The folding arm of a spray drone is locked open by a hand lever beside its tube. Datum: the lever's pivot, x outward along the arm, y toward the tube.

- The pivot is a 6 mm pin through a lug 13.3 mm thick, centred in height.
- The lever hooks a fixed 6 mm pin at x -12, y -1, held between two lugs 39 mm apart. That pin pulls away with about 600 N and gives elastically, about 1 kN/mm.
- The lever must stay shut by itself under that pull. It opens by 90°, away from the tube, and frees the pin.
- The tube's surface is at y 24. Near the pivot it sits in a socket, which carries the lug; the socket's side is at y 20 as far as x 10, then at y 20.7 as far as x 33. A 6 mm spring bolt, at y 15.5, reaches from a block at x 106 back to x 100.5 and must trap the lever's end when shut.
- Worked by hand, with gloves, outdoors.
- 80,000 a year.

To stay shut under 600 N the hook has to pass its tightest point, so its inner face is an eccentric with a 3 mm throw, shut 20° beyond centre. To open, the user must first draw the pin tighter, from 12.042 mm to 11.896 mm off the pivot. That is 0.15 mm, which the spring in the joint allows.

The hub round the pivot is milled to a radius of 8.7 mm inside the hook. A hub of 8.99 mm would just clear the pin when shut, but at the tightest point it would leave only 5.90 mm to the hook's face, and the 6 mm pin would jam. At 8.7 mm the pin has 0.2 mm of play there.

The hook must also catch the pin. Unloaded, the pin stands 600 / 1000 = 0.6 mm farther out. A hook that ended 42° from its shut point, where its face is only 0.03 mm farther out, would strike the pin with its square end. So it reaches 72°, where the face is 0.8 mm farther out and passes the pin with 0.2 mm to spare.

The shape, with a hook, a handle and a slot, suits a die casting in A380 at 80,000 a year. The pivot bore is reamed and the eccentric milled, because a cast face wouldn't hold a 0.15 mm draw.

A 14 mm slot straddles the 13.3 mm lug, so the pull splits over two cheeks and doesn't twist the pivot. The lever is 38 mm high there, to pass between lugs 39 mm apart, and tapers to 14 mm at the tip. The tip ends 104 mm from the pivot, 2 mm short of the block, as a 4 mm tongue that lies between bolt and tube with 0.5 mm to the bolt. Pockets beside the pivot keep the walls even.

The part in CadQuery (millimetres):

```python
"""Latch lever. The origin is the arm's fold pin, at the lever's mid-height; the brief's datum, the lever's pivot, is at LEVER_PIN."""

import cadquery as cq
from math import atan2, cos, degrees, dist, radians, sin, tan

CORE_DRAFT = 2.5
SLIDE_DRAFT = 0.8
STOCK = 0.4  # on the faces that are machined
LATCH_PIN = (58, -45)
LEVER_PIN = (70, -44)
LATCH_D = 6
LEVER_THROW = 90
LEVER_H = 38
LEVER_SLOT = 14
LEVER_END = 174
LEVER_TIP = 14
HOOK_THROW = 3  # eccentricity
HOOK_OVER = 20  # degrees past centre
HOOK_WRAP = 72  # degrees; its mouth takes in the unloaded pin
HOOK_R = 19.5
CATCH_Y = -28.5
CATCH_D = 6
CATCH_PLAY = 0.5
Z = cq.Vector(0, 0, 1)


def polar(r, angle, centre=(0, 0)):
    return centre[0] + r * cos(radians(angle)), centre[1] + r * sin(radians(angle))


def outline(points, plane="XY", offset=0):
    """A polygon on a plane; a third number rounds that corner."""
    if sum(a[0] * b[1] - a[1] * b[0] for a, b in zip(points, points[1:] + points[:1])) < 0:
        points = points[::-1]
    face = cq.Face.makeFromWires(cq.Wire.makePolygon([cq.Vector(p[0], p[1], 0) for p in points], close=True))
    for p in points:
        if len(p) > 2 and p[2] > 0:
            corner = cq.Vector(p[0], p[1], 0)
            face = face.fillet2D(p[2], [min(face.Vertices(), key=lambda v: (v.Center() - corner).Length)])
    return face.outerWire().moved(cq.Workplane(plane).workplane(offset=offset).plane.location)


def rectangle(x0, y0, x1, y1, r=0):
    return [(x0, y0, r), (x1, y0, r), (x1, y1, r), (x0, y1, r)]


def inset(points, by):
    """The polygon with every side moved inward."""
    way = 1 if sum(a[0] * b[1] - a[1] * b[0] for a, b in zip(points, points[1:] + points[:1])) > 0 else -1
    out = []
    for a, p, b in zip(points[-1:] + points[:-1], points, points[1:] + points[:1]):
        u = cq.Vector(p[0] - a[0], p[1] - a[1], 0).normalized()
        v = cq.Vector(b[0] - p[0], b[1] - p[1], 0).normalized()
        step = Z.cross(u + v) * (way * by / (1 + u.dot(v)))
        convex = 1 if u.cross(v).z * way > 0 else -1
        out.append((p[0] + step.x, p[1] + step.y, *(max(r - convex * by, 0.3) if r else 0 for r in p[2:])))
    return out


def lean(depth, angle):
    return abs(depth) * tan(radians(angle))


def drafted(plan, z0, z1, angle, plane="XY"):
    """The plan at z0, narrowing by its draft toward z1."""
    sections = [outline(plan, plane, z0), outline(inset(plan, lean(z1 - z0, angle)), plane, z1)]
    return cq.Workplane(obj=cq.Solid.makeLoft(sections, True))


def boss(at, along, d, length, angle=CORE_DRAFT):
    """A round boss or core pin that narrows by its draft."""
    return cq.Workplane(obj=cq.Solid.makeCone(d / 2, d / 2 - lean(length, angle), length, cq.Vector(*at), along))


HOOK_REACH = dist(LEVER_PIN, LATCH_PIN)
HOOK_SHUT = degrees(atan2(LATCH_PIN[1] - LEVER_PIN[1], LATCH_PIN[0] - LEVER_PIN[0]))
HOOK_FREE, HOOK_HUB = HOOK_SHUT + LEVER_THROW, HOOK_REACH - LATCH_D / 2 - 0.35  # the pin keeps 0.2 of play at the tightest point


def hook_sector(start, end):
    return [LEVER_PIN, *(polar(40, start + (end - start) * k / 2, LEVER_PIN) for k in range(3))]


def hook_throat():
    """The latch pin's way through the lever, which is milled: the eccentric, and the way out as the arm folds."""
    pin, centre = LATCH_D / 2, polar(-HOOK_THROW, HOOK_SHUT + HOOK_OVER, LEVER_PIN)
    leaving = cq.Location(
        cq.Vector(*polar(HOOK_REACH, HOOK_FREE, LEVER_PIN), 0),
        Z,
        degrees(atan2(LATCH_PIN[1], LATCH_PIN[0])) - 90 + LEVER_THROW,
    )
    return (
        cq.Sketch()
        .push([centre])
        .circle(dist(centre, LATCH_PIN) + pin)
        .reset()
        .push([LEVER_PIN])
        .circle(HOOK_HUB, mode="s")
        .reset()
        .polygon([*hook_sector(HOOK_SHUT, HOOK_FREE), LEVER_PIN], mode="i")
        .reset()
        .push([cq.Location(cq.Vector(*LATCH_PIN, 0)), leaving])
        .circle(pin)
        .reset()
        .push([leaving * cq.Location(cq.Vector(6, 0, 0))])
        .rect(12, 2 * pin)
        .reset()
        .clean()
    )


def lever_slot():
    """For the socket's lug; the die's slide forms it."""
    depth = 70
    half = LEVER_SLOT / 2 + lean(depth - 10, SLIDE_DRAFT)
    return (
        drafted(rectangle(-75, -half, -12, half, 6), LEVER_PIN[0] + 21 - depth, LEVER_PIN[0] + 21, SLIDE_DRAFT, "YZ")
        .faces(">X")
        .edges()
        .fillet(4)
    )


def lever_casting():
    pivot, half, draft = LEVER_PIN, LEVER_H / 2, 1
    tongue, heel = CATCH_Y + CATCH_D / 2 + CATCH_PLAY, polar(HOOK_REACH + 5, HOOK_FREE + 14, pivot)
    around = lambda r, angle, corner: (*polar(r, angle, pivot), corner)

    arm = drafted(
        [pivot, polar(HOOK_REACH, HOOK_FREE, pivot), heel, (LEVER_END - 12, tongue, 20), (LEVER_END, tongue), (LEVER_END, tongue + 1.2),
         (LEVER_END - 2.3, tongue + 4), (LEVER_END - 20, tongue + 4, 20), (pivot[0] + 27, pivot[1] + 0.6, 8), polar(HOOK_R - 1, 45, pivot)],
        0, half, draft,
    )
    # cored
    pocket = (
        drafted(
            [around(7.5, -25, 1.5), around(12.5, -45, 2), around(25, -9, 1.5), around(16.5, 15, 6), around(18, 65, 12),
             around(18, 115, 12), around(16.5, 150, 2), around(8, 150, 2), around(8.5, 100, 5), around(8.5, 40, 5)],
            half, LEVER_SLOT / 2 + 4, CORE_DRAFT,
        )
        .faces("<Z")
        .edges()
        .fillet(1)
    )
    # the throat, with stock
    throat = drafted(
        [around(r, HOOK_SHUT + a, corner) for r, a, corner in ((14.2, -6, 1.5), (14.8, 22, 8), (15, 50, 8), (15.8, 80, 0),
                                                               (9.5, 80, 0), (9.7, 50, 6), (9.7, 22, 6), (9.8, -6, 1.5))],
        half, 0, draft,
    )
    profile = outline(
        [(40, 0), (40, half), (pivot[0] + 22, half, 30), (LEVER_END - 10, LEVER_TIP / 2), (LEVER_END + 5, LEVER_TIP / 2), (LEVER_END + 5, 0)],
        "XZ",
    )

    return (
        boss((*pivot, 0), Z, 2 * HOOK_R, half, draft)
        .cut(drafted(hook_sector(HOOK_SHUT + HOOK_WRAP, HOOK_FREE + 75), half, 0, draft))
        .union(boss((*pivot, 0), Z, 2 * HOOK_HUB - 0.4, half, draft))
        .union(arm)
        .cut(pocket)
        .cut(boss((*pivot, half), -Z, LATCH_D - STOCK, half))
        .cut(throat)
        .intersect(cq.Workplane("XZ").add(profile).toPending().extrude(80))
        .mirror("XY", union=True)
        .cut(lever_slot())
    )


def make_latch_lever():
    """An eccentric hook holds the arm open against the spring in its joint, which gives as the hook passes centre."""
    return (
        lever_casting()
        .cut(cq.Workplane("XY").placeSketch(hook_throat()).extrude(LEVER_H / 2, both=True))
        .copyWorkplane(cq.Workplane("XY", origin=(0, 0, LEVER_H / 2)))
        .pushPoints([LEVER_PIN])
        .cskHole(LATCH_D + 0.05, LATCH_D + 0.05 + 2 * 0.3, 90)
    )


result = make_latch_lever()
```
